Background: a prosthetic finger's rigid nylon segment is smooth, and objects slide out of a closed hand. Add a soft gripping surface.

- The segment is 42 mm long between its joints and about 17.8 mm wide. Measure from the knuckle's axis toward the tip.
- On the palm side the surface must stay between 13 and 28 mm: the knuckle's stop lies below and the fingertip swings in above.
- On the flanks it may reach up to 37 mm, to hold things between fingers.
- A recess of 1 mm will be made in the nylon to the part's outline. The next finger, which mostly wears the same part, is about 1.5 mm away in the open hand but only 0.75 mm in a fist, so stand out by no more than 0.3 mm on the flanks and 0.5 mm in front.
- It meets skin oil, sweat and household grease, and is replaced when worn.
- Three a hand, 450 a year.

Skin oil and grease point to nitrile rubber. I make one band that crosses the palm side and runs up both flanks, so that its ends lie beside the finger, away from the load. Its lower and upper edges still cross the front, and an open channel doesn't hold itself, so it is glued into the recess over the whole floor. When worn it is peeled out, and the nylon is cleaned for the next. The band lies 1 mm deep and stands 0.25 mm proud, 1.25 mm of rubber in all, and follows the segment's rounded section. In a fist two neighbouring bands take 0.5 of the 0.75 mm between the fingers and leave 0.25 mm.

On the palm side it covers 14 to 27.2 mm, clear of both joints. On the flanks it climbs to about 35.6 mm. There, grooves 0.7 mm wide, 1.7 mm apart, give edges across the finger. They are about 0.4 mm deep and leave some 0.8 mm of rubber beneath.

The shape is a thin open channel, so it is pressed in a mould over a core of the finger's form and stripped off while it stretches. A fine seam, 0.1 mm high, runs down the palm side.

The part in CadQuery (millimetres):

```python
"""Grip."""

from functools import cache
from math import cos, hypot, pi, radians, sin
import cadquery as cq

LONG = 42
SHORT = 35
FINGER_HALF = 8.9
GRIP_PROUD, GRIP_SUNK, GRIP_RIB_PITCH = 0.25, 1, 1.7
SEAM_W, SEAM_PROUD = 0.4, 0.1  # fine seam down the palm side
THENAR_TURN, THENAR_SPAN, THENAR_WAY = 232, 46, 243


def block(xs, ys, zs):
    return (
        cq.Workplane("XY")
        .box(abs(xs[1] - xs[0]), abs(ys[1] - ys[0]), abs(zs[1] - zs[0]))
        .translate((sum(xs) / 2, sum(ys) / 2, sum(zs) / 2))
    )


@cache
def stations(rows):
    """Distance of each row along the form, and slopes that never overshoot the rows."""
    steps = [hypot(abs(b[0] - a[0]) + abs(b[7] - a[7]) / 4, max(abs(v - u) for u, v in zip(a[1:5], b[1:5])) * 0.7) for a, b in zip(rows, rows[1:])]
    rates = [[(v - u) / h for u, v in zip(a, b)] for a, b, h in zip(rows, rows[1:], steps)]
    slopes = [rates[0], *([2 * p * q / (p + q) if p * q > 0 else 0 for p, q in zip(a, b)] for a, b in zip(rates, rates[1:])), rates[-1]]
    return [sum(steps[:k]) for k in range(len(rows))], slopes


@cache
def row_at(rows, run):
    marks, slopes = stations(rows)
    k = max([0] + [i for i, mark in enumerate(marks[:-1]) if mark <= run])
    h = marks[k + 1] - marks[k]
    t = (run - marks[k]) / h
    return [(1 + 2 * t) * (1 - t) ** 2 * a + t * (1 - t) ** 2 * h * p + t * t * (3 - 2 * t) * b + t * t * (t - 1) * h * q
            for a, b, p, q in zip(rows[k], rows[k + 1], slopes[k], slopes[k + 1])]


def spot(rows, run, turn):
    """The point of a form's skin at a distance along it and an angle round it."""
    z, x0, x1, y0, y1, front, back, rise, swell = row_at(rows, run)
    c, s = cos(radians(turn)), sin(radians(turn))
    power = back if s > 0 else front
    r = (abs(c) ** power + abs(s) ** power) ** (-1 / power)
    swell *= cos(min(abs(turn % 360 - THENAR_TURN) / THENAR_SPAN, 1) * pi / 2) ** 2
    return cq.Vector((x0 + x1 + (x1 - x0) * r * c) / 2 + swell * cos(radians(THENAR_WAY)),
                     (y0 + y1 + (y1 - y0) * r * s) / 2 + swell * sin(radians(THENAR_WAY)), z + rise / 2 * r * c)


def outward(rows, run, turn):
    return (spot(rows, run, turn + 4) - spot(rows, run, turn - 4)).cross(spot(rows, run + 2, turn) - spot(rows, run - 2, turn)).normalized()


def girdle(rows, run, wall=0, count=36):
    """Points round a form's section, set in by a wall, or out if it is negative."""
    _, x0, x1, *_, rise, _ = row_at(rows, run)
    normal, points = cq.Vector(-rise, 0, x1 - x0).normalized(), []
    for turn in (93 + 360 * k / count for k in range(count)):
        point = spot(rows, run, turn)
        if wall:
            way = outward(rows, run, turn)
            way = way - normal * way.dot(normal)
            point = point - way.normalized() * (wall / max(way.Length, 0.7))
        points.append(point)
    return points


def hoop(rows, run, wall=0):
    points = girdle(rows, run, wall)
    return cq.Wire.assembleEdges([cq.Edge.makeSpline(points, periodic=True, parameters=list(range(len(points) + 1)))])


def form(rows, wall=0, sections=20):
    """The solid lofted through the rows; with a wall, the room inside it."""
    length = stations(rows)[0][-1]
    return cq.Workplane(obj=cq.Solid.makeLoft([hoop(rows, length * k / (sections - 1), wall) for k in range(sections)]))


def finger_rows(length):
    w = FINGER_HALF
    return ((-9, -w, w, -8, 15, 9, 4, 0, 0), (10, -w, w, -7.8, 14.8, 9, 3.4, 0, 0), (length / 2 + 3, -w, w, -7.9, 9.8 + (LONG - length) / 7, 4.2, 3.2, 0, 0),
            (length - 7, -7.9, 7.9, -7.8, 7.4, 4, 3.6, 0, 0), (length + 7, -7.2, 7.2, -7.2, 7.2, 4, 4, 0, 0))


def grip_outline(length):
    """The rubber band, seen from the side: across the palm side, then up both flanks."""
    low = 15 + (length - SHORT) * 0.6
    # a third number rounds that corner
    corners = [(-12, 14), (-7, 14, 1), (-4, low + 2, 3), (6, low + 4.5, 0.8), (3, length - 5.5, 1.5), (-4, length - 10, 3), (-6, length - 14.8, 1), (-12, length - 14.8)]
    band = cq.Workplane("YZ").workplane(offset=-12).polyline([c[:2] for c in corners]).close().extrude(24)
    for corner in corners:
        if len(corner) > 2:
            band = band.edges(cq.selectors.NearestToPointSelector((0, *corner[:2]))).fillet(corner[2])
    return band


def seam(skin, span):
    """A thin slice from the middle of a form's palm side."""
    return skin.intersect(block((-SEAM_W / 2, SEAM_W / 2), (-12, 0), span))


length = LONG

rows = finger_rows(length)
grooves = (
    cq.Workplane("XY")
    .pushPoints([(0, 0, -k * GRIP_RIB_PITCH) for k in range(int((length - 22) / GRIP_RIB_PITCH))])
    .box(24, 20, 0.7)
    .rotate((0, 0, 0), (1, 0, 0), -6)
    .translate((0, 4, length - 6.6))
    .cut(form(rows, 0.18, sections=10))
)

result = (
    form(rows, -GRIP_PROUD, sections=10)
    .union(seam(form(rows, -GRIP_PROUD - SEAM_PROUD, sections=10), (5, length)))
    .intersect(grip_outline(length))
    .cut(form(rows, GRIP_SUNK, sections=10))
    .cut(grooves)
)
```
